The tilting camera head of a toy drone closes like a clamshell on the plane through its pivot. Both halves are to be the same part: two a drone, 400,000 a year. Datum: the pivot's middle, x along the pivot, y rearward.

- Camera module: base 8 × 8 × 2.8 mm with its front at y −2.45; in front of it a lens holder 6.5 mm across and 3.5 mm long. A 6 mm wide ribbon leaves at the rear.
- Front ring to be trapped: 8.3 mm face, flange 10 mm across and 0.7 mm thick, its back at y −5.95.
- Mount: two cheeks 13.2 mm apart with 2.2 mm slots for the pivot. Rubber rings of 2 mm bore and 1 mm cord sit at x ±8.6, and the room ends at x ±9.5.
- The head tilts 25° down by finger and holds by the rings' friction. The shell's edge above it is 6.3 mm over the pivot; a wall 6.2 mm behind the pivot stops the head's lower rear edge at 25°.
- No screws or glue; survives a 1 m fall.

Everything can be trapped between the halves, so no other fastening is needed. Each half is a polypropylene moulding with 0.7 mm walls, parted on the joint face.

The closed head is 12.8 mm wide, which leaves 0.2 mm to each cheek, and 12.4 mm high. A 12.2 mm barrel reaches forward to y −7.4. Its 8.5 mm opening lets the ring's face through, and the lip behind that holds the flange. A cradle with an 8.2 mm wide pocket holds the module's base, and a slot at the rear passes the ribbon.

Each half carries half of both axles, 2 mm across and 2.9 mm long. They end at x ±9.3, past the rubber rings, which also hold the halves together there.

One side has a peg and the other a hole, both 5.2 mm from the middle, so a half turned over fits its twin. The peg is square. Its four corners measure 1.1 mm across, 0.1 mm more than the hole, and crush as it goes in. Its flats are 0.78 mm apart, and its section of 0.61 mm² leaves the crushed corners room in the hole's 0.79 mm². With eight corners the flats would be 1.02 mm apart and bind in the 1 mm hole too. Six would bring them to 0.95 mm, but the peg's section would still be 0.79 mm² and fill the hole.

The part in build123d (millimetres):

```python
"""Camera housing. The lower half, origin on the pivot; the upper one is the same piece turned over."""

import math
from build123d import *

WALL = 0.7  # self-coloured PP: ABS fills from 0.9, which over all the mouldings adds 4 g to a 34 g aircraft
DRAFT = 0.7
AXLE_D = 2
AXLE_L = 2.9
HEAD_W, HEAD_H, HEAD_FRONT, HEAD_BACK = 12.8, 12.4, -4.2, 4
BARREL_D, BARREL_FRONT = 12.2, -7.4
BEZEL_D = 8.3
SENSOR_W = 8
SENSOR_T = 2.8
LENS_L = 3.5
LENS_FRONT = BARREL_FRONT + 2 * WALL + 0.05  # the module bears on the bezel's back
HEAD_PEG_D, HEAD_PEG_L, HEAD_PEG_X = 1, 2.2, 5.2
PEG_GRIP, PEG_RIBS = 0.1, 4  # these pegs are this much larger than their holes, over their crush ribs; six ribs would fill the hole
RIBBON_W = 6
ALONG_Y = Rot(-90, 0, 0)  # lays a turned profile along y


def tan(degrees):
    return math.tan(math.radians(degrees))


def block(length, width, z0, z1, draft=DRAFT):
    """A block of that length and width at z0, which narrows toward z1."""
    less = 2 * abs(z1 - z0) * tan(draft)
    with BuildPart() as part:
        with BuildSketch(Plane.XY.offset(z0)):
            Rectangle(length, width)
        with BuildSketch(Plane.XY.offset(z1)):
            Rectangle(length - less, width - less)
        loft(ruled=True)
    return part.part


def between(x0, x1, y0, y1, z0, z1, draft=DRAFT):
    """The same block, given by its sides at z0."""
    return Pos((x0 + x1) / 2, (y0 + y1) / 2) * block(abs(x1 - x0), abs(y1 - y0), z0, z1, draft)


def turned(corners, angle=360, rounds=()):
    """A profile (radius, z) turned about z, evenly to both sides of +x; rounds are (corner, radius)."""
    with BuildPart() as part:
        with BuildSketch(Plane.XZ.rotated((0, 0, -angle / 2 if angle < 360 else 0))) as profile:
            with BuildLine():
                Polyline(corners, close=True)
            make_face()
            for corner, radius in rounds:
                fillet(profile.vertices().sort_by_distance((*corners[corner], 0))[0], radius)
        revolve(axis=Axis.Z, revolution_arc=angle)
    return part.part


def ribbed_peg(hole_d, z0, z1):
    """A peg for a hole of that diameter, whose corners are crush ribs; the end at z1 is tapered."""
    r, way = (hole_d + PEG_GRIP) / 2, math.copysign(1, z1 - z0)
    with BuildPart() as peg:
        for z, radius in ((z0, r), (z1 - 0.4 * way, r), (z1, r - 0.25)):
            with BuildSketch(Plane.XY.offset(z)):
                RegularPolygon(radius, PEG_RIBS)
        loft(ruled=True)
    return peg.part


def bezel_bore():
    bore, inside, shoulder = BEZEL_D / 2 + 0.1, BARREL_D / 2 - WALL - 0.1, BARREL_FRONT + WALL
    return ALONG_Y * turned([(0, BARREL_FRONT), (bore, BARREL_FRONT), (bore, shoulder), (inside, shoulder), (inside, HEAD_FRONT + 1), (0, HEAD_FRONT + 1)])


def ribbon_slot():
    return between(-RIBBON_W / 2 - 0.3, RIBBON_W / 2 + 0.3, HEAD_BACK - 2 * WALL, HEAD_BACK + WALL, 0.5, -0.6)


depth = HEAD_H / 2
base_front = LENS_FRONT + LENS_L
with BuildPart() as half:
    add(between(-HEAD_W / 2, HEAD_W / 2, HEAD_FRONT, HEAD_BACK, 0, -depth))
    fillet([e for e in half.edges() if abs(e.center().X) > HEAD_W / 2 - 1 and e.center().Z < -1], 0.5)
    add(ALONG_Y * turned([(0, BARREL_FRONT), (BARREL_D / 2 - 1.6, BARREL_FRONT), (BARREL_D / 2 - 0.1, BARREL_FRONT + 0.1), (BARREL_D / 2, HEAD_FRONT + 0.5), (0, HEAD_FRONT + 0.5)], rounds=[(2, 0.5)]))
    axles = Cylinder(AXLE_D / 2, HEAD_W + 2 * AXLE_L, rotation=(0, 90, 0), mode=Mode.PRIVATE)
    add(axles.chamfer(0.3, None, axles.edges().filter_by(GeomType.CIRCLE)))
    split(bisect_by=Plane.XY, keep=Keep.BOTTOM)
    add(between(WALL - HEAD_W / 2, HEAD_W / 2 - WALL, HEAD_FRONT + WALL, HEAD_BACK - WALL, 0, WALL - depth), mode=Mode.SUBTRACT)
    add([bezel_bore(), ribbon_slot()], mode=Mode.SUBTRACT)
    # cradle of the camera module
    for side in (1, -1):
        add(between(side * (SENSOR_W / 2 - 1), side * (HEAD_W / 2 - 0.4), base_front - 0.1, base_front + SENSOR_T + WALL + 0.25, 0.4 - depth, 0))
    add(between(-SENSOR_W / 2 - 0.1, SENSOR_W / 2 + 0.1, base_front - 1, base_front + SENSOR_T + 0.15, 0, -SENSOR_W / 2 - 0.1), mode=Mode.SUBTRACT)
    y = base_front + SENSOR_T / 2
    with Locations((HEAD_PEG_X, y)):
        add(ribbed_peg(HEAD_PEG_D, 0, HEAD_PEG_L))
    with Locations((-HEAD_PEG_X, y)):
        Hole(HEAD_PEG_D / 2, HEAD_PEG_L + 0.4)

result = half.part
```
